- Softens the meeting edge of a powered door leaf, where a finger could be caught with up to 16 N.
- The leaf's edge is straight and 5 mm thick, between two rails 725.5 mm apart.
- The opposite leaf's edge stands 4 mm away when both doors are shut, and carries the same strip. The two strips must not rub.
- The rails are 15.8 mm wide; nothing may stand out beyond them.
- It need not keep out air or water.
- Food vapour, grease and daily wiping.
- 400 a year.

A constant section on a straight edge calls for an extrusion, cut to length. The material is a soft nitrile rubber (NBR), which stands up to fats as well as to wiping and food vapour. EPDM stays soft and stands up to steam and cleaning, but oils and fats swell and weaken it, and this edge gets grease every day.

The 4 mm between the leaves sets the web. At 1.5 mm on each side it leaves 1 mm free, so the doors close without rubbing and neither has to close first. A 2 mm web would already touch.

The section is a channel with legs 3.5 mm long and 1.5 mm thick, which sit over the 5 mm edge and give the glue two faces besides the web. It is 8 mm wide in all, well inside the rails. The outer corners are rounded to 0.7 mm. The length is 725.1 mm, 0.2 mm short of each rail, so the strip isn't pinched when the rails go on.

CAD program (build123d, mm):

```python
"""Door seal."""

from functools import cache
from build123d import *

FLANGE_T = 1
CAB_Z = 256
CAB_TOP = 1200
SKIN_T = 1.52
CEILING_Z, CEILING_T, FLOOR_T = 1106, 4.76, 6.35
CEILING_TOP = CEILING_Z + CEILING_T
CAP_H = CAB_TOP - SKIN_T - CEILING_TOP
FLOOR_Z = CAB_Z + SKIN_T + CAP_H
FLOOR_TOP = FLOOR_Z + FLOOR_T
ROOM_H = CEILING_Z - FLOOR_TOP
GLASS_T = 5
RAIL_H = 12.7
DOOR_PLAY = 1.5
SEAL_W = 5
SEAL_WALL = 1.5
GLASS_H = ROOM_H - 2 * (FLANGE_T + RAIL_H) - DOOR_PLAY


def seal_section():
    with BuildSketch() as section:
        with Locations((SEAL_W / 2 - SEAL_WALL, 0)):
            RectangleRounded(SEAL_W, GLASS_T + 2 * SEAL_WALL, 0.7)
        Rectangle(SEAL_W, GLASS_T, align=(Align.MIN, Align.CENTER), mode=Mode.SUBTRACT)
    return section.sketch


@cache
def make_door_seal():
    """A soft guard on the meeting edge, of nitrile rubber (NBR) because of the grease; the two stand 1 apart and seal nothing"""
    with BuildPart() as seal:
        extrude(seal_section(), amount=GLASS_H / 2 - 0.2, both=True)
    return seal.part


result = make_door_seal()
```
